Each driven wheel of a small indoor robot overhangs its bearings on an axle, which also carries the gear that drives it. Forty axles a year are needed.

Distances run outward from the inner face of the inner bearing:
1. Two 6001 bearings, bore 12, width 8, at 0 to 8 and 46 to 54. The inner one is pressed on the axle. The outer one is pressed into its housing, so the axle must slide through it; retaining compound then fixes its inner ring to the axle. A shoulder in the housing, from 8 to 46, keeps the two outer rings apart.
2. Gear hub, bore 12, at 54 to 77.
3. Wheel hub, bore 12, at 77 to 101.
4. Both hubs have ways for 4 × 4 × 16 parallel keys, centred at 64 and 89.
5. The wheel must come off outward with hand tools.
6. Wheel load: 200 N at 89, knocks included. Torque: 2.7 N m. Tooth force: about 90 N.

The load sits 39 mm outside the outer bearing's middle, so bending decides the section. The worst place is the start of the gear's keyseat, 33 mm from the wheel's middle: 200 × 33 = 6.6 N m, and about 7.4 with the tooth force. The keyed 12 mm section has some 132 mm³, which gives about 56 MPa. That is modest for C45, so the bearing bore can set the diameter all along.

The axle is turned with its end on a tailstock centre. Left free, the end would stand about 105 mm out, where a tool force of just 20 N bends a 12 mm bar by 0.036 mm. That would leave it 0.07 mm too thick, more than the 0.03 mm by which the wheel slides on. So the outer end has a centre hole, a 2 mm centre drilling, 4.25 mm wide at its mouth and 5 mm deep, which ends 2.5 mm short of the wheel's keyseat and stays there. A 16 mm collar, 3 mm thick, stops the inner bearing. That seat is 12.01 mm for a press fit; everything beyond is 11.97, so the second bearing, gear and wheel slide on from outside. The axle turns under a steady load, so a loose inner ring would creep and wear it; the retaining compound fills the 0.03 mm and prevents that.

Two keyseats are milled 2.5 mm deep. An 11.5 mm groove at the wheel's outer face takes a standard circlip, which holds the whole stack against the collar, by way of the housing's shoulder between the bearings, and comes off with pliers.

CAD program (build123d, mm):

```python
"""Wheel axle. z runs outward; z = 0 lies 50 outward of the inner bearing's inner face."""

from build123d import *

TRACK = 220
WHEEL_W = 24
CARRIER_X = TRACK / 2 - 39
SHAFT_D = 12
BEARING_W = 8
SHAFT_SEAT = SHAFT_D + 0.01
SHAFT_SLIDE = SHAFT_D - 0.03
HOUSING_L = 50
WHEEL_SEAT = TRACK / 2 - WHEEL_W / 2 - CARRIER_X
AXLE_END = WHEEL_SEAT + WHEEL_W
KEY = 4
KEY_L = 16
KEY_SEAT = 3.5
KEY_Z = (14, WHEEL_SEAT + WHEEL_W / 2)
GROOVE_D, GROOVE_W = 11.5, 1.1  # DIN 471
AXLE = (-HOUSING_L - 3, (16, -HOUSING_L), (SHAFT_SEAT, BEARING_W - HOUSING_L), (SHAFT_SLIDE, AXLE_END + 3.5))
CENTRE = [(1, -5), (1, -1.95), (2.125, 0)]  # (radius, z) of the 60 degree centre hole, from the outer end
CUT = Mode.SUBTRACT
X = Vector(1, 0, 0)
Z = Vector(0, 0, 1)
FAR = 2000


def rod(start, way, d, length):
    return Solid.make_cylinder(d / 2, length, Plane(start, z_dir=way))


def outline(steps, edge=0.4, bore=False):
    """(radius, z) along a turned outline, with a lead-in on each outer corner that has room for one."""
    z, points, way = steps[0], [], -1 if bore else 1
    sizes = [-way * FAR, *(d for d, _ in steps[1:]), -way * FAR]
    for k, (d, end) in enumerate(steps[1:], 1):
        first, last = (edge if way * (d - sizes[k + i]) > 4 * edge and end - z > 2 * edge else 0 for i in (-1, 1))
        points += [(d / 2 - way * first, z), (d / 2, z + first), (d / 2, end - last), (d / 2 - way * last, end)]
        z = end
    return list(dict.fromkeys(points))


def spun(points):
    """The solid between an outline of (radius, z) and the z axis."""
    corners = list(dict.fromkeys([(0, points[0][1]), *points, (0, points[-1][1])]))
    return Solid.revolve(Face(Wire.make_polygon([(r, 0, z) for r, z in corners])), 360, Axis.Z)


def turned(steps, edge=0.4, bore=False):
    return spun(outline(steps, edge, bore))


def circlip_groove(z):
    return rod((0, 0, z), Z, SHAFT_D + 2, GROOVE_W) - rod((0, 0, z), Z, GROOVE_D, GROOVE_W)


def key_shape(z, height):
    with BuildPart(mode=Mode.PRIVATE) as key:
        with BuildSketch(Plane((KEY_SEAT, 0, z), Z, X)):
            SlotOverall(KEY_L, KEY)
        extrude(amount=height)
    return key.part


with BuildPart() as axle:
    add(turned(AXLE))
    add([circlip_groove(AXLE_END), *(key_shape(z, KEY) for z in KEY_Z)], mode=CUT)
    add(Pos(0, 0, AXLE[-1][1]) * spun(CENTRE), mode=CUT)  # for the tailstock

result = axle.part
```
